- Ties the two long beams of a gripper frame together, and steadies the screw that runs between them.
- Beams: parallel, 80 mm high, inner faces 320 mm apart. Each has two 9 mm cross holes per member, 20 mm above and below its centreline.
- Screw: Tr20 × 4, midway between the beams and level with their centrelines, turning at 900 rpm. It carries two nuts, up to 1,820 mm apart. A flanged plastic bush, 23 mm outside and 21.5 mm long, is available to guide it.
- An air manifold and cable trays must attach below, a cable box at the side, and a glide plate with hose and cable clips above, at places that may change with the customer's tool.
- Two per gripper, 800 a year. Light, indoors.

Between nuts 1,820 mm apart, a screw with a 15.5 mm core starts to whirl at about 9 turns a second if its ends count as hinged. It has to run at 15, so each member gets a 23 mm cross hole at its centre for the bush.

For the rest, standard 40 × 80 slot profile does the work. Stood on edge it is as high as the beams, and it resists the frame's racking. Its slots take nuts for the manifold, box, trays and clips anywhere along it, with no holes to plan. A milled bar would need a pattern for each customer.

The length is 320 mm, sawn square, so the ends seat on the beams' inner faces. The profile's two cores lie 20 mm either side of its middle, right behind the beams' holes. They are tapped M8, 24 mm deep, at both ends. Two screws per end also keep the member from turning.

The model, in FreeCAD:

```python
"""Cross member. Its length lies along z and its height along y, with the origin at its middle."""

import math
import FreeCAD as App
import Part
from FreeCAD import Vector


def polar(length, angle, start=(0, 0)):
    return (start[0] + length * math.cos(math.radians(angle)), start[1] + length * math.sin(math.radians(angle)))


def ring(circle, count, centre=(0, 0)):
    """Points on a bolt circle; the first lies half a pitch from the x axis."""
    return [polar(circle / 2, 180 / count + 360 * k / count, centre) for k in range(count)]


def both(size):
    return (-size, size)


PITCH = {8: 1.25}
CELL, SLOT, SLOT_LIP, SLOT_DEPTH, CORE_D = 40, 8, 4.5, 12.2, 6.8  # slot 8 profile
PORT_SIDES = 16
BEAM_Y = 180
STEADY_D = 23


def t_slot(centre, face, heading):
    """The outline of a slot in a face that lies so far from a centre and looks along heading."""
    half = [(SLOT / 2, 0), (SLOT / 2, SLOT_LIP), (10, SLOT_LIP), (10, 7.5), (5.3, SLOT_DEPTH)]
    return [polar(across, heading + 90, polar(face - depth, heading, centre)) for across, depth in [(-a, b) for a, b in half] + half[::-1]]


def screw_port(centre, d):
    return ring(d, PORT_SIDES, centre)


def profile_section(cells):
    """Outline and voids of a 40 x 40 or 40 x 80 slot profile."""
    half, ys = CELL / 2, [CELL * (k - (cells - 1) / 2) for k in range(cells)]
    side = [(half, ys[0] - half), *(p for y in ys for p in t_slot((0, y), half, 0)), (half, ys[-1] + half), *t_slot((0, ys[-1]), half, 90)]
    voids = [screw_port((0, y), CORE_D) for y in ys] + [screw_port((x, y), 5) for x in both(half - 5) for y in both(ys[-1] + half - 5)]
    middle = [(17, -7), (17, 7), (10.5, 7), (4.5, 13), (-4.5, 13), (-10.5, 7)]
    return side + [(-x, -y) for x, y in side], voids + [middle + [(-x, -y) for x, y in middle]] * (cells - 1)


def polygon(points, z):
    """A closed wire through (x, y) points at height z."""
    corners = [Vector(x, y, z) for x, y in points]
    return Part.makePolygon(corners + corners[:1])


def end_tap(point, inward, d, depth):
    """A tapped hole with its core drilled three pitches deeper."""
    core = d / 2 - PITCH[d] / 2
    drill = Part.makeCylinder(core, depth + 3 * PITCH[d], point, inward)
    # The seam lies at a corner of the screw port, clear of the material
    drill.rotate(point, Vector(0, 0, 1), 180 / PORT_SIDES)
    return [drill, Part.makeCylinder(d / 2, depth, point, inward)]


CORES = [(0, y) for y in both(CELL / 2)]
CROSS_LENGTH = 2 * BEAM_Y - CELL

outline, voids = profile_section(2)
wires = [polygon(points, -CROSS_LENGTH / 2) for points in [outline, *voids]]
section = Part.makeFace(wires, "Part::FaceMakerBullseye")
piece = section.extrude(Vector(0, 0, CROSS_LENGTH))

for x, y in CORES:
    for end in both(1):
        for cutter in end_tap(Vector(x, y, end * CROSS_LENGTH / 2), Vector(0, 0, -end), 8, 24):
            piece = piece.cut(cutter)

piece = piece.cut(Part.makeCylinder(STEADY_D / 2, CELL + 2, Vector(-CELL / 2 - 1, 0, 0), Vector(1, 0, 0)))

result = piece
Part.show(result)
```
